This part is both base and guide of a linear stage; 3,000 a year are needed. Datum: x from one end, y from the mid-plane, z from the machine bed. It is 440 mm long between two end housings, each held by M5 screws at y ±37.5, z 5.5 and 24, and located by 4 mm dowels at y ±28, z 6.5. Two rows of 6.35 mm balls run along y ±30.25, z 24, and carry a block 60 mm wide whose seals reach down to z 11.5. Tongues on its end caps, 1.6 mm wide, run in the roots of the tracks and reach out to y ±33.8. Rubber lips along its sides wipe the tops of the rail's walls at y ±35.5, where these fall outward at 30 degrees. Loaded balls stay over 20 mm from either end. M6 bed bolts stand at y ±23, x 70, 170, 270 and 370. M2.5 screws hold a switch carrier at y -42.5, z 19, x 20, 220 and 420. The load is 211 N down and 41 N m of pitch. On beds that support only the outer bolts, 300 mm apart, sag may be 0.02 mm. Halls are dry and slightly dusty.

Sag and rolling contact both point to steel. C45 takes induction hardening, and a U-section with a 10 mm floor and 11.5 mm walls has 7.2e4 mm⁴, so 211 N over 300 mm bends it 0.008 mm. It is sawn from drawn U-profile, milled, hardened along the tracks, ground, lapped and blackened.

Each track is a gothic arch, which holds its row up, down and sideways. A relief 2 mm wide at the root gives the grinding wheel room to run out. The last 15 mm at each end stays soft, because the upper M5 threads lie about 1 mm from the relief there.

The bolt heads sink into counterbores 6.5 mm deep, so even on a 1.6 mm spring washer they pass 0.4 mm under the seals. Only two strips, 22 mm wide and 0.6 mm high under the bolt rows, touch the bed. The dowel holes are 3.98 mm, for a press fit. The flank threads are repeated on the other side, so the switches can change sides.

CAD program (build123d, mm):

```python
"""Rail."""

import math
from build123d import *

CLEARANCE = {2.5: 2.9, 3: 3.4, 4: 4.5, 5: 5.5, 6: 6.6}
PITCH = {2.5: 0.45, 3: 0.5, 4: 0.7, 5: 0.8, 6: 1}
LEAD_IN, DRILL_POINT = 0.4, 0.18
RAIL_L, RAIL_W, RAIL_H = 440, 86, 30.5
FLANK_Y, BAND_Z, SHOULDER_Z, SLOPE = 42.5, 13, 25.5, math.tan(math.radians(30))
CREST_Y = FLANK_Y - (RAIL_H - SHOULDER_Z) / SLOPE
CHANNEL_Y = 31
FLOOR_Z, FLOOR_R = 10, 8  # second moments 7.2e4 and 1.09e6 mm4
SEAT_W, SEAT_H, SEAT_END, RAIL_CHAMFER = 22, 0.6, 2, 1
BASE_ROWS, BASE_PITCH, BASE_FIRST = 46, 100, 70  # for M6 ISO 4762 bolts
BASE_CBORE_D, BASE_CBORE_Z = 11, 3.5  # 6.5 deep, to DIN 974: a head on a spring washer still passes under the seals
BASE_HOLES = [(x, s * BASE_ROWS / 2) for x in range(BASE_FIRST, RAIL_L, BASE_PITCH) for s in (-1, 1)]
END_Y, END_ZS, END_TAP = 37.5, (5.5, 24), 10  # M5; the lower heads reach past the housings' underside
END_HOLES = [(s * END_Y, z) for s in (-1, 1) for z in END_ZS]
DOWEL_D = 4
DOWEL_L = 10
DOWEL_Y = 28
DOWEL_Z = 6.5
DOWEL_PRESS = 0.02
DOWEL_HOLES, DOWEL_DEPTH = [(-DOWEL_Y, DOWEL_Z), (DOWEL_Y, DOWEL_Z)], DOWEL_L / 2 + 1.5
FLANK_FIRST, FLANK_PITCH, FLANK_Z, FLANK_TAP = 20, 200, 19, 5.5
FLANK_HOLES = list(range(FLANK_FIRST, RAIL_L, FLANK_PITCH))
CONFORMITY = 0.54
GUIDE_BALL, TRACK_Y, TRACK_Z = 6.35, 30.25, 24
ROOT_W, ROOT_DEPTH = 2, 0.6  # a relief for the wheel and for the tongues of the end caps
TRACKS = [(-TRACK_Y, TRACK_Z), (TRACK_Y, TRACK_Z)]
NUT_BALL = 3.175
PRELOAD = {GUIDE_BALL: 0.003, NUT_BALL: 0.0006}


def mirrored(half):
    """A closed outline from its +y half."""
    return half + [(-y, z) for y, z in reversed(half)]


def facing(x, way, spots):
    """Places at (y, z) on the face at x, which looks along way (1 or -1)."""
    return [Plane((x, y, z), x_dir=(0, 1, 0), z_dir=(way, 0, 0)).location for y, z in spots]


def turned(outline):
    """A solid of revolution about z from (radius, z) corners."""
    return Solid.revolve(Face(Wire.make_polygon([(r, 0, z) for r, z in outline])), 360, Axis.Z)


def rim(d, mouth):
    return [(d / 2 + mouth, 0), (d / 2, -mouth)] if mouth else [(d / 2, 0)]


def hole(d, depth, mouth=0.0, point=False):
    """The room of a hole that goes down from z = 0, with a chamfered mouth and a drill's point if asked."""
    return turned([(0, 0), *rim(d, mouth), (d / 2, -depth), (0, -depth - (DRILL_POINT * d if point else 0))])


def countersink(d, mouth):
    """The room of a 90 degree chamfer on a hole that is there."""
    return turned([(0, 0), (d / 2 + mouth, 0), (0, -d / 2 - mouth)])


def drilled_depth(d, depth):
    return depth + 2 * PITCH[d]


def tapped(d, depth, mouth=0.0):
    """The room of a blind tapped hole: the thread, and two pitches of its tap drill below."""
    core, floor = d - PITCH[d], drilled_depth(d, depth)
    return turned([(0, 0), *rim(d, mouth), (d / 2, -depth), (core / 2, -depth), (core / 2, -floor), (0, -floor - DRILL_POINT * core)])


def arch_offset(ball):
    """How far the centre of each flank lies from the ball's, in both directions."""
    return ((CONFORMITY - 0.5) * ball + PRELOAD[ball] / 2) / math.sqrt(2)


def gothic_arch(ball, stretch=1.0):
    """The section of a ball's way between two gothic arches; stretch widens it for a slanting cut."""
    r, e = CONFORMITY * ball, arch_offset(ball)
    with BuildSketch(mode=Mode.PRIVATE) as arch:
        Rectangle(2 * ball, 2 * ball)
        for x, y in ((e, e), (-e, e), (-e, -e), (e, -e)):
            with Locations((x * stretch, y)):
                Circle(r, mode=Mode.INTERSECT) if stretch == 1 else Ellipse(r * stretch, r, mode=Mode.INTERSECT)
    return arch.sketch


def track_section():
    """The way of a row of guide balls, with the relief at the root of each track."""
    with BuildSketch(mode=Mode.PRIVATE) as track:
        add(gothic_arch(GUIDE_BALL))
        Rectangle(GUIDE_BALL + 2 * ROOT_DEPTH, ROOT_W)
    return track.sketch


track = track_section()
half = [(RAIL_W / 2 - RAIL_CHAMFER, SEAT_H), (RAIL_W / 2, SEAT_H + RAIL_CHAMFER), (RAIL_W / 2, BAND_Z), (FLANK_Y, BAND_Z), (FLANK_Y, SHOULDER_Z), (CREST_Y, RAIL_H)]
with BuildPart() as rail:
    with BuildSketch(Plane.YZ):
        Polygon(*mirrored(half), align=None)
        with Locations((0, FLOOR_Z)):
            RectangleRounded(2 * CHANNEL_Y, 2 * RAIL_H, FLOOR_R, align=(Align.CENTER, Align.MIN), mode=Mode.SUBTRACT)
        with Locations(TRACKS):
            add(track, mode=Mode.SUBTRACT)
    extrude(amount=RAIL_L)
    with BuildSketch():  # seating strips
        with Locations((RAIL_L / 2, -BASE_ROWS / 2), (RAIL_L / 2, BASE_ROWS / 2)):
            Rectangle(RAIL_L - 2 * SEAT_END, SEAT_W)
    extrude(amount=SEAT_H)
    with Locations([(x, y, FLOOR_Z + FLOOR_R) for x, y in BASE_HOLES]):
        CounterBoreHole(CLEARANCE[6] / 2, BASE_CBORE_D / 2, FLOOR_Z + FLOOR_R - BASE_CBORE_Z)
    with Locations(facing(0, -1, END_HOLES) + facing(RAIL_L, 1, END_HOLES)):
        add(tapped(5, END_TAP), mode=Mode.SUBTRACT)
    with Locations(facing(0, -1, DOWEL_HOLES) + facing(RAIL_L, 1, DOWEL_HOLES)):
        add(hole(DOWEL_D - DOWEL_PRESS, DOWEL_DEPTH, LEAD_IN, point=True), mode=Mode.SUBTRACT)
    with Locations(facing(0, -1, TRACKS) + facing(RAIL_L, 1, TRACKS)):
        add(countersink(GUIDE_BALL, LEAD_IN), mode=Mode.SUBTRACT)
    with Locations([Pos(x, s * FLANK_Y, FLANK_Z) * Rot(-90 * s, 0, 0) for x in FLANK_HOLES for s in (-1, 1)]):
        add(tapped(2.5, FLANK_TAP), mode=Mode.SUBTRACT)

result = rail.part
```
